A pawl in a hand cutter must be pressed against its ratchet teeth by a spring that sits round the pawl's pin. Positions in mm from the pin's axis, with the tool shut:

- pin 4.9 diameter;
- pawl: two legs, 11 apart inside and 2.5 thick, each with a tail to press on at (-1.7, -7.2);
- fixed 3 mm cross pin in the handle at (6.5, -5.5), for the other end to rest on.

From this position the pawl swings up to 43° against the spring. The torque must be at least 150 N mm with the tool shut, and the spring must not grip its pin when wound up. It works at every squeeze, wet and gritty. 100,000 a year.

A torsion spring fits round the pin and needs no seat of its own. The wire is 1.4 mm spring steel, coiled at a mean radius of 3.7 mm, with 5.9 turns between the legs. The coil takes 9.9 mm of the 11 mm between the pawl's legs.

Its rate is 206,000 × 1.4⁴ / (10.8 × 7.4 × 5.9) = 1,680 N mm a turn, or 4.7 N mm a degree. A preload of 37° gives about 170 N mm with the tool shut. At full swing it is wound 80°, and the 375 N mm there stress the wire to about 1,390 MPa, which sets the number of turns. The bore then shrinks from 6.0 to about 5.85 mm, still wider than the 4.9 mm pin, so the coil does not grip it.

The coil lies between the pawl's legs, but the tails are on the legs themselves. So the pushing end is hooked sideways by 4 mm and lies across one tail. The other end is straight and runs 2.5 mm past the cross pin.

CAD program (CadQuery, mm):

```python
"""Drive pawl spring, drawn as fitted with the tool shut, so already wound by its 37° preload.
Make it with 37° less coil between the legs than drawn, or it will not press in this position.

The origin is on the coil's axis, midway between the pawl's legs. The coil lies against its pin,
so this axis is at (-0.3, 0.4) from the pin's. PAWL_PIVOT, ANCHOR and the spring's centre are
measured from the handle's pivot; x and y point as in the brief."""

from math import asin, atan2, cos, degrees, dist, hypot, radians, sin
import cadquery as cq

PAWL_PIVOT = (17, -2)
ANCHOR = (23.5, -7.5)
ANCHOR_PIN = 3
DRIVE = dict(pin=PAWL_PIVOT, lean=44, stored=83.5)
DRIVE_SPRING = dict(wire=1.4, radius=3.7, turns=5, pitch=1.45, centre=(16.7, -1.6), z=-4.1)
TAIL_SEAT = (-4.7, 5.7)
HOOK, HOOK_BEND = 4, 2.5  # the drive spring's end lies across the pawl's tail


def polar(centre, radius, angle):
    return centre[0] + radius * cos(radians(angle)), centre[1] + radius * sin(radians(angle))


def heading(a, b):
    return degrees(atan2(b[1] - a[1], b[0] - a[0]))


def turned(point, pawl):
    """A point of a pawl, as it lies in the stored pose."""
    return polar(pawl["pin"], hypot(*point), heading((0, 0), point) + pawl["stored"] + pawl["lean"])


def spring_legs(spring, pushes, rests):
    """A coil winds anticlockwise from the leg that pushes to the leg that rests. Each leg passes
    a (point, distance, overhang). Gives each leg's heading and length, and the angle wound."""
    legs = []
    for (point, clear, over), side in (pushes, -1), (rests, 1):
        reach = dist(spring["centre"], point)
        swing = asin((spring["radius"] + clear) / reach)
        legs.append((heading(spring["centre"], point) + side * degrees(swing), reach * cos(swing) + over))
    return dict(spring, legs=legs, wound=(legs[1][0] - legs[0][0] - 180) % 360 + 360 * spring["turns"])


DRIVE_SPRING = spring_legs(DRIVE_SPRING, (turned(TAIL_SEAT, DRIVE), 0, 0), (ANCHOR, (ANCHOR_PIN + DRIVE_SPRING["wire"]) / 2, 2.5))


def spring_points(spring):
    """The first leg's tip, the coil's two ends and the second leg's tip."""
    (a, first), (b, second) = spring["legs"]
    start, end = polar((0, 0), spring["radius"], a + 90), polar((0, 0), spring["radius"], b - 90)
    z0, z1 = spring["z"], spring["z"] + spring["pitch"] * spring["wound"] / 360
    return (*polar(start, first, a), z0), (*start, z0), (*end, z1), (*polar(end, second, b), z1)


spring = DRIVE_SPRING

tip, start, end, tail = (cq.Vector(*p) for p in spring_points(spring))
pitch, size = spring["pitch"], spring["wire"]
up = cq.Vector(0, 0, 1)

coil = cq.Wire.makeHelix(pitch, end.z - start.z, spring["radius"], center=cq.Vector(0, 0, start.z))
coil = coil.rotate(cq.Vector(0, 0, 0), up, heading((0, 0), start.toTuple()))

hook_end = tip - up * HOOK
bend_start = tip - up * HOOK_BEND
bend_end = tip + (start - tip).normalized() * HOOK_BEND
line = cq.Wire.assembleEdges([
    cq.Edge.makeLine(hook_end, bend_start),
    cq.Edge.makeTangentArc(bend_start, up, bend_end),
    cq.Edge.makeLine(bend_end, start),
    *coil.Edges(),
    cq.Edge.makeLine(end, tail),
])

result = (
    cq.Workplane("XY", origin=hook_end.toTuple())
    .circle(size / 2)
    .sweep(line, transition="transformed")
)
```
